Twelve of these carry a bag of up to 50 kg, six from each side, while a plate presses on it with 800 N. That makes about 110 N on each.

Datum: the top of the jaw's bar, at the centre of its 12.5 mm hole. The bar is 12 mm thick; at its middle height a 4 mm blind hole runs toward the bag, from the bar's outer edge, 18 mm outside the datum, to 13 mm past it. A spring pin 4 x 30 sits in it, flush with the edge. The bag's underside lies 189 mm below the datum, and its near edge is 57 mm in from the hole. The opposite row comes to meet this one: the middle is 257 mm away. To pick up a bag, the part dips between conveyor rollers with 26 mm between them. It may hit a roller or pallet, and must not turn in the bar. Dusty, sometimes fertiliser. A damaged one is replaced on site. 1,440 a year.

A single bent rod does it. With 12 mm diameter it passes the rollers with 7 mm on either side. It drops 195 mm to the tine's centre, which puts the top under the bag, then bends on a 30 mm radius. The tine ends 192 mm in, 65 mm short of the middle.

The upper end is M12 and rises 28 mm above the bar, so nuts above and below hold it. A 4 mm cross hole, 6 mm below the bar's top, takes a pin that stops it turning, and that has to be drawn out before the rod is changed. A 30 mm pin, flush in a blind hole 31 mm deep, leaves nothing to grip: as drawn, a damaged rod can't be replaced on site. So the bar's designer is asked to fit, before any are made, a 4 x 40 pin in the same hole: driven to the bottom, it leaves 9 mm standing out for locking pliers. The rod's cross hole suits either.

At worst the load hangs on the tip: 110 N × 0.192 m on the thread's core under the lower nut, 94 mm³, is 225 MPa. Soft stainless would barely carry that, and would stay bent after a knock. So it is 420 stainless, threaded, drilled and bent soft, then hardened and tempered. The ends have 1 mm chamfers, so that the tips don't snag the bag.

CAD program (CadQuery, mm):

```python
"""Finger."""

import cadquery as cq

BAR_Z = -220
BAR_T = 12
FINGER_D = 12
FINGER_X = 257
FINGER_Z = -415
FINGER_TIP = 65
FINGER_R = 30
FINGER_STUD = 28
FINGER_PIN = 4

drop = FINGER_Z - BAR_Z
# the bar's top is z = 0; the upper end is M12, and a cross pin keeps it from turning
path = (
    cq.Workplane("XZ")
    .moveTo(0, FINGER_STUD)
    .lineTo(0, drop + FINGER_R)
    .tangentArcPoint((-FINGER_R, drop), relative=False)
    .lineTo(FINGER_TIP - FINGER_X, drop)
)
finger = (
    cq.Workplane("XY", origin=(0, 0, FINGER_STUD))
    .circle(FINGER_D / 2)
    .sweep(path)
    .faces(">Z or <X")
    .edges()
    .chamfer(1)
)
pin = (
    cq.Workplane("YZ", origin=(0, 0, -BAR_T / 2))
    .circle(FINGER_PIN / 2)
    .extrude(FINGER_D, both=True)
)

result = finger.cut(pin)
```
